- Supports the coil of a 13.56 MHz matching circuit and keeps its turns evenly spaced, since their spacing sets the inductance.
- Coil: 1.6 mm copper wire, 30 mm inside, 10.5 turns at 3.2 mm pitch, about 20 g. It arrives wound, with both legs pointing up to the board, and goes on from one end.
- Board: above the coil, its underside 20.5 mm from the coil's axis, which is the datum.
- Mounting: two round nylon spacers, 6 mm across and 6 mm long, 42 mm apart along the axis and centred on the winding. A nylon M3 screw comes down through each and projects 4.4 mm.
- A trimmer capacitor stands 20 mm to one side of the axis.
- The coil may reach 810 V peak.
- Air in the box is at about 40 °C.
- 300 a year; no mould.

An insulator has to hold a bare coil at its pitch and bolt to a board. G10 tube does this without a mould: it is turned, grooved, milled and tapped.

- **Groove.** It is helical, at 3.2 mm pitch, 1.8 mm wide and 1 mm deep to a 30 mm root. The 1.6 mm wire rests on the root with 0.1 mm each side, so the turns can't creep together. The groove runs out at both ends, so the finished coil screws on like a nut.
- **Body.** It is 32 mm outside, which clears the trimmer by 4 mm (the bare wire stands 0.6 mm proud and clears it by 3.4 mm), and 50 mm long. That leaves 7.4 mm beyond each end of the winding for the mountings.
- **Flats.** One at each end, 7.5 mm long, lies 14.5 mm from the axis. With the 6 mm spacers this gives the 20.5 mm to the board. On the round surface the former would rock and sit 1.5 mm low.
- **Bore.** At 20 mm it leaves 4.5 mm of wall under the flats, enough for the screws' 4.4 mm.

The part in build123d (millimetres):

```python
"""Coil former. A helical groove keeps the coil's pitch; a flat at each end sits on a spacer.
The coil's axis is Z, and the former starts at z = 0; the board, above it in use, lies toward -Y here."""

from build123d import *

UP = (Align.CENTER, Align.CENTER, Align.MIN)
M3 = 3
FORMER_D = 32
FORMER_BORE = 20
FORMER_L = 50
FORMER_END = 4
FORMER_ROOT, FORMER_GROOVE, FORMER_FLAT, FORMER_FLAT_L = 30, 1.8, 14.5, 7.5
COIL_PITCH = 3.2
COIL_TURNS = 10.5
COIL_START = (FORMER_L - COIL_PITCH * COIL_TURNS) / 2


def radial(angle, z, r):
    """A place on a cylinder about Z that looks outward."""
    return Rot(0, 0, angle) * Location((r, 0, z), (0, 90, 0))


with BuildPart() as former:
    Cylinder(FORMER_D / 2, FORMER_L, align=UP)
    Hole(FORMER_BORE / 2)
    with BuildLine() as path:
        Helix(COIL_PITCH, COIL_PITCH, FORMER_D / 2)
    with BuildSketch(Plane.XZ):
        with Locations((FORMER_D / 2, 0)):
            Rectangle(FORMER_D - FORMER_ROOT, FORMER_GROOVE)
    turn = sweep(path=path.line, is_frenet=True, mode=Mode.PRIVATE)
    for k in range(-1, round(FORMER_L / COIL_PITCH)):
        add(Pos(0, 0, COIL_START % COIL_PITCH + k * COIL_PITCH) * turn, mode=Mode.SUBTRACT)
    with Locations(*[radial(270, z, FORMER_FLAT) for z in (0, FORMER_L)]):
        Box(2 * FORMER_FLAT_L, FORMER_D, FORMER_D, align=UP, mode=Mode.SUBTRACT)
    with Locations(*[radial(270, z, 0) for z in (FORMER_END, FORMER_L - FORMER_END)]):
        Cylinder(M3 / 2, FORMER_D, align=UP, mode=Mode.SUBTRACT)

result = former.part
```
